- Carries the free side of a servo's swinging bracket; the other side does the driving.
- Datum: pivot axis, and the bracket arm's inner face. The case starts 6 mm from that face.
- Bearing: 7 × 13 × 4 mm, with a flange 14.6 mm across and 0.8 mm thick at the bracket's end. It starts 0.1 mm from the datum face and must not creep out.
- Bracket: 2 mm sheet with a 13.5 mm notch on the axis. Five M2.5 × 6 screws on a 24 mm circle, 45 degrees apart. Users may want to refit it turned in steps of 45 degrees.
- Room: 33 mm across.
- 130 N radially, slow swings through 180 degrees, indoors. 20,000 a year.

The load is light, so the sizes follow from screws and bearing. I turn the disc from 6061-T6 and clear anodise it.

The 6 mm screws pass 2 mm of sheet and reach 4 mm in, so a 4.5 mm disc holds them without letting them out at the back. It stays 1.5 mm clear of the case. All eight places on the 24 mm circle are tapped, which allows the bracket to be turned in 45 degree steps. An outside of 30 mm leaves 1.75 mm of metal beyond the threads.

The bearing is pressed into a bore of 12.985 mm. Its flange lies in a recess 14.9 mm across and 0.9 mm deep. The arm's notch is narrower than the flange, so once the bracket is on, the flange is shut in between arm and disc. The bearing can't creep out, and no retaining ring is needed.

The model, in build123d:

```python
"""Idler disc. Its face toward the case lies on z = 0; the bracket arm's inner face lies on z = 4.5."""

from build123d import *

LEAD_IN = 0.3
PATTERN = 24  # hole circle of the disc and the bracket
M25 = 2.5
M25_CLEAR = 2.9
IDLER_FIT = 0.015
IDLER_BEARING = (7, 13, 4, 8.6)
FLANGE_T = 0.8
FLANGE_PLAY = 0.1
FLANGE_RECESS_D = 14.9
DISC_D, DISC_T, DISC_HOLES, DISC_EDGE = 30, 4.5, 8, 0.3
UP = (Align.CENTER, Align.CENTER, Align.MIN)
DOWN = (Align.CENTER, Align.CENTER, Align.MAX)


def level(z):
    return Plane.XY.offset(z)


def disc_blank():
    with BuildPart() as disc:
        Cylinder(DISC_D / 2, DISC_T, align=UP)
        chamfer(disc.edges().filter_by(GeomType.CIRCLE), DISC_EDGE)
        with Locations(level(DISC_T)), PolarLocations(PATTERN / 2, DISC_HOLES):
            CounterSinkHole(M25 / 2, M25_CLEAR / 2, DISC_T, 90)
    return disc.part


seat_r, recess = (IDLER_BEARING[1] - IDLER_FIT) / 2, FLANGE_T + FLANGE_PLAY
with BuildPart() as disc:
    add(disc_blank())
    with Locations(level(DISC_T)):
        CounterBoreHole(seat_r, FLANGE_RECESS_D / 2, recess, DISC_T)
    with Locations(level(DISC_T - recess)):
        Cone(seat_r - LEAD_IN, seat_r + LEAD_IN, 2 * LEAD_IN, align=DOWN, mode=Mode.SUBTRACT)

result = disc.part
```
